- Carries the drive sprocket of a rubber track on its shaft; 400 are needed a year.
- Positions are along the shaft, from the track's middle plane.
- Shaft: 30 mm, with an 8 x 7 mm key to DIN 6885, whose straight sides start before -30 mm and end at +21 mm. A collar stops the hub at +30 mm, and a spacer of 45 mm outside diameter meets it at -30 mm.
- Sprocket: a 15 mm plate from -7.5 to +7.5 mm, with a 50.3 mm bore and six 11 mm holes on an 84 mm circle. It wears, and must come off the hub.
- Track lugs reach in to a radius of 80 mm.
- Torque: 400 N m peak, both ways, with shocks.
- Surroundings: mud and water.

Four hundred newton metres through a 30 mm shaft put 26.7 kN on the key. The hub fills the whole 60 mm between collar and spacer. About 51 mm of straight key then bears, 3 mm high, at 174 MPa. C45 takes that; a hub half as long would be at its yield.

It is turned from bar. The 50 mm barrel centres the sprocket, and a 110 x 12 mm flange backs it from +7.5 mm. Barrel, flange face and bore are cut in one chucking, so the teeth run true. The keyway is broached.

Six M10 threads go through the flange, so the bolts need no nuts inside the track. At 42 mm radius they share 9.5 kN, which friction under the tightened bolts can hold. The flange's 55 mm radius stays clear of the lugs. The hub is blackened, which leaves its fits unchanged.

The model, in CadQuery:

```python
"""Sprocket hub. z runs along the shaft, from the end that meets the spacer; the track's middle plane is at z = 30."""

import cadquery as cq

SPROCKET_T = 15
SHAFT_D = 30
HUB_D, HUB_L, HUB_FLANGE, HUB_FLANGE_T, HUB_PCD, HUB_BOLTS = 50, 60, 110, 12, 84, 6
KEY_W = 8
KEY_RISE = 3.3


def turned(points):
    """A solid of revolution about z, from the corners (diameter, z) of its section."""
    return (
        cq.Workplane("XZ")
        .polyline([(d / 2, z) for d, z in points])
        .close()
        .revolve(360, (0, 0, 0), (0, 1, 0))
    )


def hub_keyway(d, length, w=KEY_W, rise=KEY_RISE):
    """The keyway of a bore along z, on its +x side (DIN 6885)."""
    return cq.Workplane("XY").rect(d / 2 + rise, w, centered=(False, True)).extrude(length)


def make_sprocket_hub():
    seat = (HUB_L + SPROCKET_T) / 2
    hub = turned([(SHAFT_D + 2, 0), (HUB_D - 2, 0), (HUB_D, 1), (HUB_D, seat), (HUB_FLANGE, seat), (HUB_FLANGE, seat + HUB_FLANGE_T),
                  (HUB_D, seat + HUB_FLANGE_T), (HUB_D, HUB_L - 1), (HUB_D - 2, HUB_L), (SHAFT_D + 2, HUB_L), (SHAFT_D, HUB_L - 1), (SHAFT_D, 1)])
    hub = hub.cut(hub_keyway(SHAFT_D, HUB_L))
    bolt_holes = (
        cq.Workplane("XY", origin=(0, 0, seat))
        .polarArray(HUB_PCD / 2, 0, 360, HUB_BOLTS)
        .circle(10 / 2)  # M10
        .extrude(HUB_FLANGE_T)
    )
    return hub.cut(bolt_holes)


result = make_sprocket_hub()
```
